An airspeed probe must point straight ahead from the nose of a small unmanned aircraft. This part holds it on the inside of the belly skin. Take the probe's axis as datum, with distances measured forward from the probe's shoulder.

- Probe: 4 mm round and 170 mm long. Its rear block, 13 x 5 mm, butts against the holder at 0.
- Belly skin: its inner face lies about 10.4 mm below the axis at 0 and 6 mm below it at 21 mm. It is nearly flat across.
- An air inlet in the skin begins 22 mm ahead of the shoulder and must stay open.
- Load: a careless hand, 5 N sideways at the probe's tip.
- Outdoor use, 0 to 40 °C, some drizzle.
- Yearly need: 150, one per aircraft.

The skin slopes while the probe must lie level, so the holder is a small wedge. Printing it in PA12 gives the sloping, slightly curved sole without a tool.

It is 21 mm long, which uses the room up to the inlet and leaves 1 mm. A 5 N knock at the tip acts 149 mm ahead of the holder and gives 0.75 N·m. Over this grip that becomes a couple of about 53 N, which nylon and glue carry easily.

The bore is 4.2 mm, leaving 0.1 mm all round for adhesive. Nearly 4 mm of nylon remains under it at the thin front end and 2.9 mm above it. The block is 14 mm wide, for a broad glued sole, and its two upper edges are chamfered by 3 mm. The rear face is square to the bore, so the probe's block seats on it and sets the depth.

CAD program (build123d, mm):

```python
"""Pitot holder, in the aircraft's frame: x to the right, y forward, z up. The probe's axis lies at x = 0, z = -83, and its shoulder at y = 330."""

import math
from functools import cache
from build123d import *

BOND = 0.15  # glue line
ROOT_X, TIP_X = 227, 1218
LEAD_Y, LEAD_Z = (49, -440), (2, -8)
TRAIL_Y = (-700, -787)
HINGE_Y = (-583, -692)
REFLEX = {1: 2.5, -1: 4.5}  # slope of the flat upper and lower faces ahead of the trailing edge
FOIL_AT = (0, 0.002, 0.035, 0.11, 0.22, 0.36, 0.54, 0.72, 0.88, 1, 1.1)  # control stations, from the leading edge (0) to the hinge (1)
FOIL_Z = {1: ((2, 10, 25, 39, 47, 48, 40, 24), (-8, -4, 3, 10, 14, 15, 13, 9)),
          -1: ((2, -5, -14, -22, -28, -32), (-8, -11, -14, -16, -17, -18))}  # control heights; those further aft lie on the flat faces
BODY_ROWS = ((402, -58, -58, -58, 0), (400, -48, -70, -58, 0), (362, -28, -90, -52, 0), (270, 15, -102, -37, 0), (150, 53, -102, -19, 0), (10, 73, -102, -6, 0),
             (-150, 81, -102, 0, 0), (-310, 78, -102, 0, 0), (-450, 72, -102, 0, 0.03), (-555, 68, -78, 0, 0.12), (-630, 65, -57, 0, 0.26), (-676, 64, -43, 0, 0.38),
             (-700, 64, -36, 0, 0.46), (-722, 65, -29, 0, 0.54), (-762, 68, -17, 0, 0.71), (-810, 74, -4, 0, 0.93), (-850, 77, 3, 0, 1), (-880, 77, 3, 0, 1))
CHINE = ((-682, 0), (-700, 0), (-718, 1), (-760, 11), (-810, 30), (-850, 40), (-880, 40))  # y and z of the seam of the shells along the tail
NOSE_PLAN = (1, 1, 0.92, 0.67, 0.36, 0.13, 0.045, 0)  # how far each control column reaches toward the nose
WIDE_X, ROUND_X = (0, 50, 94, 122, 138, 160, 195, ROOT_X), (0, 19, 34, 38, 43, 50, 110, ROOT_X)
WIDE_RISE = {1: (1, 0.95, 0.7, 0.34, 0.1, 0, 0, 0), -1: (1, 1, 1, 0.58, 0.14, 0, 0, 0)}
ROUND_RISE = (1.04, 0.91, 0.46, 0, 0, 0, 0, 0)
NOSE_DRAFT = 0.99
PITOT_HEEL = 330
PITOT_Z = -83
PITOT_GRIP = 21


def mix(a, b, share):
    return a + (b - a) * share


def tan(degrees):
    return math.tan(math.radians(degrees))


def faired(cage):
    """Points on the smooth curve (a cubic B-spline) that a row of control points spans."""
    p = [cage[0] * 2 - cage[1], *cage, cage[-1] * 2 - cage[-2]]
    return [(a * (1 - t) ** 3 + b * (3 * t**3 - 6 * t * t + 4) + c * (3 * t + 3 * t * t - 3 * t**3 + 1) + d * t**3) / 6
            for a, b, c, d in zip(p, p[1:], p[2:], p[3:]) for t in (0, 1 / 3, 2 / 3)] + [cage[-1]]


def curve(points):
    return Edge.make_spline(points, parameters=list(range(len(points)))) if len(points) > 2 else Edge.make_line(*points)


def closed(*runs):
    """A closed wire: a curve through each run of points, and straight lines from run to run."""
    edges = []
    for run, following in zip(runs, (*runs[1:], runs[0])):
        edges += [curve(run)] if len(run) > 1 else []
        if (Vector(run[-1]) - Vector(following[0])).length > 1e-6:
            edges.append(Edge.make_line(run[-1], following[0]))
    return Wire(edges)


def foil_cage(end, side):
    """Control points of the inner face of the upper (1) or lower (-1) skin, at the root (0) or tip (1)."""
    ys = [mix(LEAD_Y[end], HINGE_Y[end], share) for share in FOIL_AT]
    zs = FOIL_Z[side][end]
    zs += tuple(side * (y - TRAIL_Y[end]) * tan(REFLEX[side]) for y in ys[len(zs):])
    return [Vector((ROOT_X, TIP_X)[end], y, z) for y, z in zip(ys, zs)]


@cache
def hull_net(side):
    """Lines from nose to tail on the inner face of the upper or lower shell, from the left seam to the right."""
    edge = [(p.Y, p.Z) for p in foil_cage(0, side)] + [(y, z + side * max(y - TRAIL_Y[0], 0) * tan(REFLEX[side])) for y, z in CHINE]
    rows = []
    for k, ((y, top, belly, middle, share), (edge_y, edge_z)) in enumerate(zip(BODY_ROWS, edge)):
        droop = middle - LEAD_Z[0] if middle else 0
        hump = (top if side > 0 else belly) - edge_z
        half = []
        for wide, narrow, reach, rise, round_rise in zip(WIDE_X, ROUND_X, NOSE_PLAN, WIDE_RISE[side], ROUND_RISE):
            x, rise = mix(wide, narrow, share) * (NOSE_DRAFT if k == 1 and reach else 1), mix(rise, round_rise, share)
            z = droop * reach + (hump - droop) * rise if k < 3 else mix(droop * reach, hump, rise)
            half.append(Vector(x, mix(edge_y, y, reach), edge_z + z))
        rows.append(faired([Vector(-p.X, p.Y, p.Z) for p in half[:0:-1]] + half))
    return [faired(column) for column in zip(*rows)]


NOSE_SLOPE = (BODY_ROWS[0][1] - LEAD_Z[0]) / (BODY_ROWS[0][0] - LEAD_Y[0])  # of the plane in which the shells meet round the nose


@cache
def hull_lines(side, out=0):
    """The same lines, `out` outside that face."""
    net, lines = hull_net(side), []
    for j, line in enumerate(net):
        left, right, moved = net[max(j - 1, 0)], net[min(j + 1, len(net) - 1)], []
        for k, p in enumerate(line):
            along = line[min(k + 1, len(line) - 1)] - line[k - 1] if k else Vector(0, 0, side)
            n = along.cross(right[k] - left[k]).normalized() * side
            if j in (0, len(net) - 1):
                n = Vector(0, n.Y, n.Z) / (1 - n.X**2)
            moved.append(p + (n if k else Vector(n.X, n.Y, n.Y * NOSE_SLOPE)) * out)
        lines.append(moved)
    return lines


@cache
def hull_layer(side, inner, outer):
    """The layer between two offsets of a shell's inner face."""
    return Solid.make_loft([closed(a, b[::-1]) for a, b in zip(hull_lines(side, inner), hull_lines(side, outer))])


def up_to_hull(shape, out, side=1, outside=False):
    """A boss or rib, ended on an offset of the shell."""
    return shape.cut(hull_layer(side, out, out + 1)).solids().sort_by(Axis.Z)[0 if (side > 0) != outside else -1]


def block(x0, x1, y0, y1, z0, z1):
    return Solid.make_box(abs(x1 - x0), abs(y1 - y0), abs(z1 - z0), Plane((min(x0, x1), min(y0, y1), min(z0, z1))))


def peg(d, start, end):
    way = Vector(end) - Vector(start)
    return Solid.make_cylinder(d / 2, way.length, Plane(start, z_dir=way))


CUT = Mode.SUBTRACT

with BuildPart() as holder:
    add(up_to_hull(block(-7, 7, PITOT_HEEL, PITOT_HEEL + PITOT_GRIP, -120, PITOT_Z + 5), -BOND, -1))
    chamfer(holder.edges().filter_by(Axis.Y).group_by(Axis.Z)[-1], 3)
    add(peg(4.2, (0, PITOT_HEEL, PITOT_Z), (0, PITOT_HEEL + PITOT_GRIP, PITOT_Z)), mode=CUT)

result = holder.part
```
